The instrument pod of a sea buoy is a stainless tube with a removable lid. This ring joins the two and holds the seal.

- Tube: 254 outside, 2 thick, welded from sheet; it enters the ring from below and is joined watertight.
- Lid: flat, with a spigot 246.2 across and 2 deep; twelve M6 screws on a 276 circle from 0 degrees, and a 4 mm dowel on the same circle at 15 degrees.
- Seal: O-ring, 254 bore, 3.5 cord.
- Discs 246 across are lifted out through the ring by hand, and must not catch under it.
- A plate with a 304 hole is later lowered over the ring.
- IP68 from outside; up to 0.34 bar from inside.
- Sea water, opened yearly, 25 a year.

The seal face must be flat after welding, and welding warps a ring. So a 316 ring is laser-cut and turned on the tube's side, welded on, and only then faced, bored, drilled and grooved.

It is 292 outside, which leaves 6 all round under the 304 hole. The bore of 247 passes the 246 discs. Below it a 30-degree taper opens to the tube's inside, so a disc on its way up is led in and not caught.

The thickness of 11 adds up from a seat 3 deep for the tube, a groove 2.6 deep and 5.4 of metal between. The groove squeezes the cord by 0.9, or 26%, and at 4.8 wide it is 77% full.

Screw and dowel holes go right through. They lie outside both seal and tube, so they can't leak. At 0.34 bar each screw bears about 150 N.

The model, in build123d:

```python
"""Pod flange."""

import math
from build123d import *

FIT = 0.25  # play on each side of a piece that is set in and welded
POD_D = 254
FLANGE_D, FLANGE_BORE, FLANGE_T, FLANGE_SEAT, FLANGE_CHAMFER = 292, 247, 11, 3, 0.5
FLANGE_LEAD, FLANGE_LEAD_ANGLE = 1.5, 30  # leads the 246 discs out of the tube
SEAL_BORE, SEAL_CORD, GROOVE_W, GROOVE_DEPTH = 254, 3.5, 4.8, 2.6
LID_SCREWS, LID_PCD = 12, 276
DOWEL_SEAT = 3.97
DOWEL_ANGLE = 15
BOTTOM = (Align.CENTER, Align.CENTER, Align.MIN)


def polar(radius, angle, about=(0, 0)):
    return about[0] + radius * math.cos(math.radians(angle)), about[1] + radius * math.sin(math.radians(angle))


LID_HOLES = [polar(LID_PCD / 2, k * 360 / LID_SCREWS) for k in range(LID_SCREWS)]
DOWEL_AT = polar(LID_PCD / 2, DOWEL_ANGLE)
GROOVE_R = SEAL_BORE / 2 + SEAL_CORD / 2  # middle of the O-ring's groove
FLANGE_LEAD_H = FLANGE_LEAD / math.tan(math.radians(FLANGE_LEAD_ANGLE))

with BuildPart() as flange:
    with BuildSketch():
        Circle(FLANGE_D / 2)
        Circle(FLANGE_BORE / 2, mode=Mode.SUBTRACT)
    extrude(amount=FLANGE_T)
    chamfer(flange.edges().group_by(Axis.Z)[-1], FLANGE_CHAMFER)
    Cylinder(POD_D / 2 + FIT, FLANGE_SEAT, align=BOTTOM, mode=Mode.SUBTRACT)
    with Locations((0, 0, FLANGE_SEAT)):
        Cone(FLANGE_BORE / 2 + FLANGE_LEAD, FLANGE_BORE / 2, FLANGE_LEAD_H, align=BOTTOM, mode=Mode.SUBTRACT)
    with BuildSketch(Plane.XY.offset(FLANGE_T)):
        Circle(GROOVE_R + GROOVE_W / 2)
        Circle(GROOVE_R - GROOVE_W / 2, mode=Mode.SUBTRACT)
    extrude(amount=-GROOVE_DEPTH, mode=Mode.SUBTRACT)
    with Locations(LID_HOLES):
        Hole(3)
    with Locations(DOWEL_AT):
        Hole(DOWEL_SEAT / 2)

result = flange.part
```
